Needed: 100,000 a year of the bracket that holds the right end of a lever shaft under a steel plate, indoors. x runs outward from the module's centre, y to the rear, z up from the plate's underside.

- Plate: 1.2 mm thick, edge at x = 19.75. Round hole 3.5 mm at (16.5, 9.3); slot 3.5 mm wide, 3.9 mm long in y, at (16.5, −0.7). A 2 × 5 mm screw comes down through each.
- Shaft: axis y = 8, z = −14.2; end 2.5 mm, knurled, to bottom at x = 15.9 and hold fast.
- Lever: outer face x = 12.0; needs 0.1 mm of play.
- Return spring round the shaft axis: coil 5.2 mm inside, 6.2 mm outside, x = 12.25 to 14.3. Its 0.5 mm leg leaves the coil's top forward to y = 2, then turns outward to x = 16.9.
- Load: up to 53 N rearward on the shaft.
- Room: x up to 22, y = −7 to 16, z down to −24.

The bracket has to seat a shaft, space a lever and carry a spring, which one acetal moulding can do without bushes.

A 4 mm web hangs 19.6 mm below the plate, with a 1.8 mm flange at its top. A 4.8 mm boss ends at x = 12.1, which sets the lever's play, and it also serves as the spring's arbor. Its bore is 2.45 mm, so the knurl grips by 0.05 mm, and its floor stops the shaft.

The coil sits in a 7.2 mm recess, 1.3 mm deep. A slot takes the leg, and a 1.4 mm hole takes its bent end, which stays inside the cored outer face.

Two 3.4 mm collars locate the bracket. They are 0.9 mm high, below the plate's 1.2 mm, so the screw heads clamp the plate. The screws form their threads in 1.6 mm pilots. At worst the front one is pulled with 53 × 14.2 / 14.3 = 53 N.

The sides have 1° of draft from the middle of the web, and 1.9 mm of coring thins the outer face.

The model, in FreeCAD:

```python
"""Right support. About the middle of its web: the lever lies toward -x, the frame on z = 0."""

import FreeCAD as App
import Part
from FreeCAD import Vector
from math import radians, sqrt, tan

DRAFT = 1
BORE_DRAFT = 0.5
LEAD_IN = 0.3
ROOT_R = 0.4  # of moulded inside corners
FRAME_W = 39.5
SCREW_X, SCREW_YS = 16.5, (-0.7, 9.3)
PIVOT_Y, PIVOT_Z = 8, -14.2
SHAFT_L = 31.8
KNURL_D = 2.5
KNURL_GRIP = 0.05
END_PLAY = 0.1
LEVER_X, LEVER_T = 10.1, 3.8
SUPPORT_X, WEB_T, SUPPORT_H, SUPPORT_R = 15.3, 4, 19.6, 1.5
SUPPORT_FRONT = -4.2
SUPPORT_REAR = 13.6
FLANGE_T, FLANGE_R = 1.8, 1.8
SCREW_BOSS_D, SCREW_BOSS_H, SCREW_BOSS_R = 4, 5.1, 1
SCREW_PILOT, SCREW_PILOT_DEPTH = 1.6, 4.3
COLLAR_D, COLLAR_H = 3.4, 0.9  # locates the support in the frame
SEAT_BOSS_D = 4.8  # round the cross shaft, and the spring's arbor
RECESS_D, RECESS_DEPTH, LEG_SLOT_W, TANG_HOLE = 7.2, 1.3, 1.2, 1.4  # room for the spring
RIM, CORING_DEPTH, CORING_R = 1.6, 1.9, 0.8  # coring of the outer face
WIRE = 0.5
COIL_R = 2.85
FIXED_LEG = 6
SUPPORT_SCREW_D = 2


def drafted(diameter, length):
    """The radius at the tip of a moulded boss."""
    return diameter / 2 - length * tan(radians(BORE_DRAFT))


def outline(x, corners):
    """A closed wire on the plane at x, with square corners given as (y, z, radius)."""
    bends = []
    for i, (y, z, r) in enumerate(corners):
        corner = Vector(x, y, z)
        last, following = corners[i - 1], corners[(i + 1) % len(corners)]
        before = (Vector(x, last[0], last[1]) - corner).normalize()
        after = (Vector(x, following[0], following[1]) - corner).normalize()
        halfway = corner + (before + after) * (r * (1 - sqrt(0.5)))
        bends.append((corner + before * r, halfway, corner + after * r, r))
    edges = []
    for i, (start, halfway, end, r) in enumerate(bends):
        if r > 0:
            edges.append(Part.Arc(start, halfway, end).toShape())
        edges.append(Part.LineSegment(end, bends[(i + 1) % len(bends)][0]).toShape())
    return Part.Wire(edges)


def countersunk(radius, sink_radius, depth, mouth, direction):
    """The cutter of a hole with a 90 degree countersink."""
    hole = Part.makeCylinder(radius, depth, mouth, direction)
    return hole.fuse(Part.makeCone(sink_radius, radius, sink_radius - radius, mouth, direction))


def at_x(edge, x):
    """Whether an edge lies on the plane at x."""
    box = edge.BoundBox
    return box.XMin > x - 0.01 and box.XMax < x + 0.01


def at_z(edge, z):
    """Whether an edge lies on the plane at z."""
    box = edge.BoundBox
    return box.ZMin > z - 0.01 and box.ZMax < z + 0.01


LEVER_OUT = LEVER_X + LEVER_T / 2

slope = tan(radians(DRAFT))
screws = [(SCREW_X - SUPPORT_X, y) for y in SCREW_YS]
boss_face = LEVER_OUT + END_PLAY - SUPPORT_X


# web and flange, drafted from the middle of the web
def web_section(x):
    t = abs(x) * slope
    front, rear, bottom = SUPPORT_FRONT + t, SUPPORT_REAR - t, t - SUPPORT_H
    return outline(x, [
        (front, 0, 0),
        (front, bottom, SUPPORT_R - t),
        (rear, bottom, SUPPORT_R - t),
        (rear, 0, 0),
    ])


web = Part.makeLoft([web_section(x) for x in (-WEB_T / 2, 0, WEB_T / 2)], True, True)
root_x, flange_x = WEB_T / 2, FRAME_W / 2 - SUPPORT_X
flange = Part.Face(Part.makePolygon([
    Vector(root_x, SUPPORT_FRONT + root_x * slope, 0),
    Vector(flange_x, SUPPORT_FRONT + flange_x * slope, 0),
    Vector(flange_x, SUPPORT_REAR - flange_x * slope, 0),
    Vector(root_x, SUPPORT_REAR - root_x * slope, 0),
    Vector(root_x, SUPPORT_FRONT + root_x * slope, 0),
])).extrude(Vector(0, 0, -FLANGE_T))
support = web.fuse(flange).removeSplitter()
support = support.makeFillet(
    FLANGE_R, [e for e in support.Edges if at_x(e, flange_x) and e.BoundBox.ZLength > FLANGE_T / 2])

# screw bosses, collars and pilot holes
bosses = []
for x, y in screws:
    boss = Part.makeCylinder(SCREW_BOSS_D / 2, SCREW_BOSS_H, Vector(x, y, -SCREW_BOSS_H))
    boss = boss.makeFillet(SCREW_BOSS_R, [e for e in boss.Edges if at_z(e, -SCREW_BOSS_H)])
    boss.rotate(Vector(x, y, 0), Vector(0, 0, 1), 180)  # seam inside the web
    bosses.append(boss)
support = support.multiFuse(bosses).removeSplitter()

# roots of the flange and of the bosses
on_web = [e for e in support.Edges
          if at_x(e, WEB_T / 2) and -SCREW_BOSS_H - 0.01 < e.CenterOfMass.z < -FLANGE_T + 0.01]
round_bosses = [e for e in support.Edges
                if at_z(e, -FLANGE_T) and isinstance(e.Curve, Part.Circle)
                and abs(e.Curve.Radius - SCREW_BOSS_D / 2) < 0.01]
support = support.makeFillet(ROOT_R, on_web + round_bosses)

collars = [Part.makeCone(COLLAR_D / 2, drafted(COLLAR_D, COLLAR_H), COLLAR_H, Vector(x, y, 0)) for x, y in screws]
support = support.multiFuse(collars).removeSplitter()
support = support.makeChamfer(LEAD_IN, [e for e in support.Edges if at_z(e, COLLAR_H)])
for x, y in screws:
    support = support.cut(countersunk(
        SCREW_PILOT / 2, SUPPORT_SCREW_D / 2, SCREW_PILOT_DEPTH + COLLAR_H,
        Vector(x, y, COLLAR_H), Vector(0, 0, -1)))

# recess for the spring's coil and slot for its leg
recess_r = RECESS_D / 2
slot_top = COIL_R + WIRE / 2
slot_bottom = slot_top - LEG_SLOT_W
pivot = Vector(-WEB_T / 2, PIVOT_Y, PIVOT_Z)
top_in = pivot + Vector(0, -sqrt(recess_r**2 - slot_top**2), slot_top)
top_out = pivot + Vector(0, -FIXED_LEG, slot_top)
slot_end = pivot + Vector(0, -FIXED_LEG - LEG_SLOT_W / 2, slot_top - LEG_SLOT_W / 2)
bottom_out = pivot + Vector(0, -FIXED_LEG, slot_bottom)
bottom_in = pivot + Vector(0, -sqrt(recess_r**2 - slot_bottom**2), slot_bottom)
recess = Part.Wire([
    Part.LineSegment(top_in, top_out).toShape(),
    Part.Arc(top_out, slot_end, bottom_out).toShape(),
    Part.LineSegment(bottom_out, bottom_in).toShape(),
    Part.Arc(bottom_in, pivot + Vector(0, 0, -recess_r), top_in).toShape(),
])
support = support.cut(Part.Face(recess).extrude(Vector(RECESS_DEPTH, 0, 0)))

# boss and seat for the cross shaft
seat_boss = Part.makeCylinder(SEAT_BOSS_D / 2, -boss_face, Vector(0, PIVOT_Y, PIVOT_Z), Vector(-1, 0, 0))
seat_boss = seat_boss.makeChamfer(LEAD_IN, [e for e in seat_boss.Edges if at_x(e, boss_face)])
support = support.fuse(seat_boss).removeSplitter()
support = support.cut(countersunk(
    (KNURL_D - KNURL_GRIP) / 2, KNURL_D / 2 + LEAD_IN, SHAFT_L / 2 - LEVER_OUT - END_PLAY,
    Vector(boss_face, PIVOT_Y, PIVOT_Z), Vector(1, 0, 0)))

# the recess's floor and the lead-in at its mouth
front, rear = SUPPORT_FRONT + RIM, SUPPORT_REAR - RIM
support = support.makeFillet(ROOT_R, [e for e in support.Edges if at_x(e, RECESS_DEPTH - WEB_T / 2)])
support = support.makeChamfer(
    LEAD_IN,
    [e for e in support.Edges
     if at_x(e, -WEB_T / 2) and front < e.CenterOfMass.y < rear
     and RIM - SUPPORT_H < e.CenterOfMass.z < -RIM])

# hole for the spring's tang, through into the coring
support = support.cut(countersunk(
    TANG_HOLE / 2, TANG_HOLE / 2 + LEAD_IN, WEB_T,
    Vector(-WEB_T / 2, PIVOT_Y - FIXED_LEG, PIVOT_Z + COIL_R), Vector(1, 0, 0)))

# coring of the outer face
under_screws = -SCREW_BOSS_H - RIM / 2
over_seat = PIVOT_Z + RECESS_D / 2 + RIM / 2
before_seat = PIVOT_Y - RECESS_D / 2 - RIM / 2
between_w = SCREW_YS[1] - SCREW_YS[0] - SCREW_BOSS_D - RIM / 2
between_front = sum(SCREW_YS) / 2 - between_w / 2
between_rear = sum(SCREW_YS) / 2 + between_w / 2
between_top = under_screws + SCREW_BOSS_H - FLANGE_T + RIM / 4


def coring_section(x):
    t = (WEB_T / 2 - x) * slope
    outside, inside = CORING_R - t, CORING_R + t
    return outline(x, [
        (front + t, under_screws - t, outside),
        (front + t, RIM - SUPPORT_H + t, outside),
        (before_seat - t, RIM - SUPPORT_H + t, outside),
        (before_seat - t, over_seat + t, inside),
        (rear - t, over_seat + t, outside),
        (rear - t, under_screws - t, outside),
        (between_rear - t, under_screws - t, inside),
        (between_rear - t, between_top - t, outside),
        (between_front + t, between_top - t, outside),
        (between_front + t, under_screws - t, inside),
    ])


floor_x = WEB_T / 2 - CORING_DEPTH
coring = Part.makeLoft([coring_section(WEB_T / 2), coring_section(floor_x)], True, True)
support = support.cut(coring)
support = support.makeFillet(CORING_R / 2, [e for e in support.Edges if at_x(e, floor_x)])

result = support
Part.show(result)
```
